Operators keep a process card, 192 × 150 × 0.5 mm, in view on the front of a machine, and change it by hand without tools. The holder lies on a flat plastic panel 10 mm thick that leans 9 degrees from upright, and M3 screws come through that panel from behind at 111.5 each side of the holder's centre and 78 above and below it. A second holder follows 191 below the first; drips and alcohol-free wiping are to be expected, and the yearly need is 300.

The card has to be read through the holder, so it is clear acrylic, and as nothing wipes it with alcohol, acrylic will not craze. One 8 mm sheet makes window and frame in a single piece.

A room 4 mm deep is routed into the back, which leaves a 4 mm window. A 10 mm rim closes it at both sides and below; the top is open, so the card drops in. The room is 214 wide, and the card's upper edge ends 16 below the rim's top, so it is covered but for a thumb notch. Without the notch it could not be taken out by hand: a fingertip is over 10 mm thick and does not enter the 4 mm slot, and the card's edge lies 16 down in it. The notch is in the middle of the window's upper edge, 30 wide and 36 deep, and bares 20 mm of the card to push it up by. Drips and the wiping cloth reach the card there, so the cards must be laminated. In the lower holder the card meets the holder above after 31 mm, and has to be bent forward over its 8 mm to come out; a card 0.5 thick allows that.

The outside is 234 × 176, 15 short of the holder below. M3 threads are tapped through the rim, with at least 3 mm of acrylic beside each, so no screw head shows in front.

The model, in OpenSCAD:

```openscad
// Card pocket.

$fn = 96;
eps = 0.01;

POCKET = [234, 176, 8];
POCKET_RIM = 10;
POCKET_GAP = 4;
POCKET_SCREWS = four(111.5, 78);
POCKET_NOTCH = [30, 36];  // width and depth; bares 20 mm of the card for the thumb

w = POCKET[0];
h = POCKET[1];
t = POCKET[2];

function grid(xs, ys) = [for (x = xs, y = ys) [x, y]];

function four(x, y) = grid([-x, x], [-y, y]);

module rect(x0, x1, y0, y1, r) {
    translate([x0 + r, y0 + r])
        offset(r = r)
            square([x1 - x0 - 2 * r, y1 - y0 - 2 * r]);
}

module centred(size, r) {
    rect(-size[0] / 2, size[0] / 2, -size[1] / 2, size[1] / 2, r);
}

module drill(places, d, depth) {
    for (p = places)
        translate([p[0], p[1], -eps])
            cylinder(d = d, h = depth + 2 * eps);
}

difference() {
    linear_extrude(t)
        centred(POCKET, 2);

    translate([0, 0, -eps])
        linear_extrude(POCKET_GAP + eps)
            rect(POCKET_RIM - w / 2, w / 2 - POCKET_RIM, POCKET_RIM - h / 2, h, 3.5);

    translate([0, 0, -eps])
        linear_extrude(t + 2 * eps)
            rect(-POCKET_NOTCH[0] / 2, POCKET_NOTCH[0] / 2, h / 2 - POCKET_NOTCH[1], h, 3.5);

    drill(POCKET_SCREWS, 3, t);
}
```
